At each end of a glazed vehicle roof, two sloping members carry the edge of the panes; the same piece should serve all four places, 160 a year. It falls at 14.5° from the upright side face of the ridge beam to an upright end 1,175 mm further out, where its lower corner meets a tie 30 mm below the glazing, measured square to the slope. Along the slope, from the point where its centre line meets the ridge beam, 4.2 mm tapping screws hold the pane at 25, 90, 440, 790 and 1,140 mm, and 4 mm rivets hold a gable sheet to its outer side at 200, 430, 700 and 950 mm. A branch may press on it with 200 N.

A 30 × 30 × 2 mm tube fits the given depth. With the branch at mid-span, 200 N × 1.21 m/4 = 61 N m on about 1.9 cm³ gives 32 MPa, so aluminium 6063-T6 is strong enough and keeps the roof light.

Both ends are sawn at 14.5° and parallel, which makes them upright in place. The length along the centre line is 1,214 mm.

Five 3.3 mm pilot holes in the top wall take the tapping screws directly, without nuts inside the tube. The 4.1 mm rivet holes are drilled through both side walls at mid-depth. Whichever side faces outward then has its holes, so one drilled piece fits left, right, front and rear.

CAD program (build123d, mm):

```python
"""Gable rafter. The origin is on the centre line, at the ridge beam's side face; Z runs down the slope and +X points to the glazing."""

from functools import cache
from math import cos, radians, sin, tan
from build123d import *

X = Vector(1, 0, 0)
Y = Vector(0, 1, 0)


def sind(a): return sin(radians(a))


def cosd(a): return cos(radians(a))


def tand(a): return tan(radians(a))


ALU_30 = (30, 30, 2, 2.5)
EDGE_BREAK = 0.3
VENT_D = 11  # vents and drains of galvanized steel tubes; this aluminium one has none
TAPPING_PILOT = 3.3
EAVE_X = 1190
ROOF_PITCH = 14.5
GLAZING_SCREW_S = (25, 90, 440, 790, 1140)
RAFTER_RIVET_S = (200, 430, 700, 950)


def rods(starts, way, d, length, mode=Mode.ADD):
    with Locations(*[Plane(Vector(p), z_dir=way) for p in starts]):
        Cylinder(d / 2, length, align=(Align.CENTER, Align.CENTER, Align.MIN), mode=mode)


def holes(starts, way, d, depth):
    rods(starts, way, d, depth, Mode.SUBTRACT)


def through(spots, d, reach=60):
    """Holes along Y at (x, z): through a standing plate, or through both side walls of a tube."""
    holes([(x, -reach, z) for x, z in spots], Y, d, 2 * reach)


def tube(section, length, start=0, end=0, vents=False, bare=False):
    """A length of hollow section or pipe along Z, its depth along X, sawn at the angles start and end; if an end stays bare, its square cuts are broken inside and out."""
    deep = section[0]
    with BuildSketch(Plane.XY.offset(-2 * deep)) as stock:
        if len(section) == 2:
            Circle(deep / 2)
            Circle(deep / 2 - section[1], mode=Mode.SUBTRACT)
        else:
            _, wide, wall, r = section
            RectangleRounded(deep, wide, r)
            RectangleRounded(deep - 2 * wall, wide - 2 * wall, r - wall, mode=Mode.SUBTRACT)
    extrude(stock.sketch, length + 4 * deep)
    split(bisect_by=Plane((0, 0, 0), z_dir=(-sind(start), 0, cosd(start))))
    split(bisect_by=Plane((0, 0, length), z_dir=(sind(end), 0, -cosd(end))))
    if bare:
        chamfer(faces().filter_by(Axis.Z).edges(), EDGE_BREAK)
    if vents:
        holes([(0, 0, z) for z in (22 - tand(start) * deep / 2, length - 22 - tand(end) * deep / 2)], -X, VENT_D, deep)


def top_holes(places, d):
    """Holes in a tube's upper wall."""
    holes([(0, 0, z) for z in places], X, d, 60)


RIVET_HOLE = 4.1


@cache
def make_gable_rafter():
    with BuildPart() as part:
        tube(ALU_30, (EAVE_X - 15) / cosd(ROOF_PITCH), -ROOF_PITCH, -ROOF_PITCH)
        top_holes(GLAZING_SCREW_S, TAPPING_PILOT)
        through([(0, s) for s in RAFTER_RIVET_S], RIVET_HOLE)
    return part.part


result = make_gable_rafter()
```
